A satellite receiver sits on top of a field sprayer's mast, and this part holds it there. Below is a level steel plate, 40 mm square and 5 mm thick, which closes the mast. Above is the receiver: 0.7 kg, 140 mm high, with a flat foot 44 mm square and a 5/8 inch x 11 thread, 23 mm deep, in its middle. Its 4 mm lead leaves the foot downward, 18 mm off the thread's axis, and needs at least 25 mm of height before it turns away. The receiver is taken off by hand for the winter, so the thread stays bare in rain and fertiliser dust. Expect shaking of 2 g. Five a year.

A bare thread in rain can't rely on paint, so the stud is turned from stainless 304 bar and welded to the plate with a filler for joining stainless to mild steel.

The body is 25 mm across and 35 mm high. That lifts the foot clear of the plate for the lead, and leaves 3.5 mm between body and lead (18 - 2 - 12.5). Its top is the shoulder on which the foot seats.

The threaded end stands 20 mm above the shoulder, so it doesn't reach the floor of the 23 mm hole. Its first 5 mm are a relief of 12.5 mm diameter, where the threading tool runs out; without it the foot would jam on the last turns before it seats. A 1.5 mm chamfer starts the thread.

At 2 g the receiver loads the relief with about 1 N m, or 5 MPa.

The part in CadQuery (millimetres):

```python
"""Antenna stud."""

import cadquery as cq

STUD_D = 25
STUD_L = 35
STUD_THREAD = 15.875
STUD_THREAD_L = 20
STUD_RELIEF = (12.5, 5)


def turned(profile):
    """Revolves (diameter, z) corners about z."""
    return (
        cq.Workplane("XZ")
        .polyline([(d / 2, z) for d, z in profile])
        .close()
        .revolve(360, (0, 0), (0, 1))
    )


(relief_d, relief_l), top = STUD_RELIEF, STUD_L + STUD_THREAD_L
result = turned([
    (0, top),
    (STUD_THREAD - 3, top),
    (STUD_THREAD, top - 1.5),
    (STUD_THREAD, STUD_L + relief_l),
    (relief_d, STUD_L + relief_l),
    (relief_d, STUD_L),
    (STUD_D, STUD_L),
    (STUD_D, 0),
    (0, 0),
])
```
